At the rear of a concrete levelling robot, a cross beam joins two lifting arms to the guides of two upright posts. From its middle, the arms, 40 mm square, meet its front face at 230 mm each side with their tops level with its own. The guide blocks begin at 488 mm. Each guide is clamped through two steel tubes, 22 mm across and 64 mm long, that cross the beam at 395 and 465 mm. Against a snag, the wheels' steady pull puts 2,790 N rearward on one post, at 530 mm, 453 mm below the beam's axis; catching the snag at full speed puts 5,100 N there. Cable fittings need M4 threads in the rear face at −290, −105, 35 and 290 mm. It is splashed with concrete. One per robot, 120 a year.

Twist governs here: 5,100 N × 0.453 m is 2,310 N m, and only a closed section carries that lightly. I take a rectangular tube, 50 mm deep, 40 mm high to match the arms, with a 5 mm wall.

At the arm's outer face the twist gives 149 MPa of shear, and bending of 5,100 N × 0.28 m gives 154 MPa, with the tube's rounded corners counted. Combined, that is about 300 MPa, against 355 for S355: a catch at full speed leaves only 18% in hand.

The clamping tubes pass through 22.2 mm holes, which take more than half of each 40 mm face. The tubes are welded in, so they carry load across the gap; the stress beside them is still to be tested. Being 64 mm long, they stand 7 mm proud on each side and keep the welds out of the clamped joint.

The tube is sawn to 968 mm, which leaves 4 mm to each guide block, then drilled and tapped M4 in its rear wall.

CAD program (CadQuery, mm):

```python
"""Cross beam."""

import cadquery as cq

LIFT_ARM = 40
CROSS_W = 50
CROSS_WALL = 5
CROSS_HALF = 484
CROSS_BOLTS = (395, 465)
CRUSH_D = 22
JUNCTION = (382, -35)
JUNCTION_EARS = 140
CLIP_Y = 290
BOTH = (-1, 1)


def rounded_bar(w, h, r):
    return cq.Workplane("XZ").rect(w, h).extrude(CROSS_HALF, both=True).edges("|Y").fillet(r)


def box_section(w, h, wall):
    return rounded_bar(w, h, 1.5 * wall).cut(rounded_bar(w - 2 * wall, h - 2 * wall, 0.5 * wall))


def holes(d, points, plane, depth=None):
    """Holes square to the plane: right through, or so deep below it."""
    circles = cq.Workplane(plane).pushPoints(points).circle(d / 2)
    return circles.extrude(-depth) if depth else circles.extrude(1250, both=True)


side = cq.Plane.named("YZ", origin=(CROSS_W / 2, 0, 0))

result = (
    box_section(CROSS_W, LIFT_ARM, CROSS_WALL)
    .cut(holes(CRUSH_D + 0.2, [(s * y, 0) for y in CROSS_BOLTS for s in BOTH], cq.Plane.named("YZ")))
    .cut(holes(4, [(y, 0) for s in BOTH for y in (JUNCTION[1] + s * JUNCTION_EARS / 2, s * CLIP_Y)], side, CROSS_WALL))
)
```
